A toy robot's hand should turn on its forearm when a child twists it, and stay where it is left. You design the pin that joins them, 2,000 a year.

Zero is the lower face of the forearm's cuff. Above it, the cuff has a bore of 11.7 narrowing to 10.2 at height 2, then opening slightly to 10.5 at the top. The bore's hub ends at 15.7 and is open above, so a tool can reach in before the forearm is closed. Below, the hand is two plastic halves that close round the pin: a 10.2 bore, from 1 to 16 below zero, to be bonded.

Lifting the robot pulls on the hand with 27 N in any direction, 35 below zero. The hand must not come off, yet a dealer must be able to remove it from the cuff. Dry rooms.

The pin has to carry 27 N sideways at the hand, give steady friction, and take a removable fastening in its end. A turned 6061-T6 aluminium pin of 10 mm does all three.

Friction comes from a 7 × 2 O-ring in a groove 7 mm in diameter and 2.7 mm wide. In a bore of about 10.3 mm the ring is squeezed by some 18%, and the cuff's tapered mouth leads it in. The groove is the weakest section: 27 N × 37 mm = 1.0 N m gives about 30 MPa there, far below yield.

A 14 mm flange, 1 mm thick, sits between hand and cuff and sets the height. The upper end stands at 16 mm, 0.3 mm above the cuff's hub, so a washer can be screwed down hard without jamming the joint. The M4 thread is 8 mm deep and stops 1.3 mm above the groove. The lower 13 mm is plain, for the bond.

CAD program (build123d, mm):

```python
"""Wrist peg."""

from build123d import *

PEG_D = 10
PEG_LONG = 16
PEG_ROOT = 14


def rod(d, start, end, on=Plane.XY):
    return Solid.make_cylinder(d / 2, end - start, on.offset(start))


def turned(*profile):
    """A revolve about z; the profile's points are diameter and height."""
    with BuildSketch(Plane.XZ) as s:
        with BuildLine():
            Polyline(*[(d / 2, z) for d, z in profile], close=True)
        make_face()
    revolve(s.sketch, Axis.Z)


def blind(plane, places, d, depth):
    with BuildSketch(plane) as s:
        with Locations(*places):
            Circle(d / 2)
    extrude(s.sketch, amount=-depth, mode=Mode.SUBTRACT)


def groove(d, start, end):
    add(rod(60, start, end) - rod(d, start, end), mode=Mode.SUBTRACT)


PEG_PROFILE = [(PEG_D - 1, -PEG_ROOT), (PEG_D, 0.5 - PEG_ROOT), (PEG_D, -1), (14, -1), (14, 0), (PEG_D, 0), (PEG_D, PEG_LONG - 0.6), (PEG_D - 0.6, PEG_LONG)]
PEG_GROOVE, PEG_THREAD_DEEP = (7, 4, 6.7), 8  # for a 7 x 2 O-ring

with BuildPart() as p:
    turned((0, -PEG_ROOT), *PEG_PROFILE, (0, PEG_LONG))
    groove(*PEG_GROOVE)
    blind(Plane.XY.offset(PEG_LONG), [(0, 0)], 4, PEG_THREAD_DEEP)

result = p.part
```
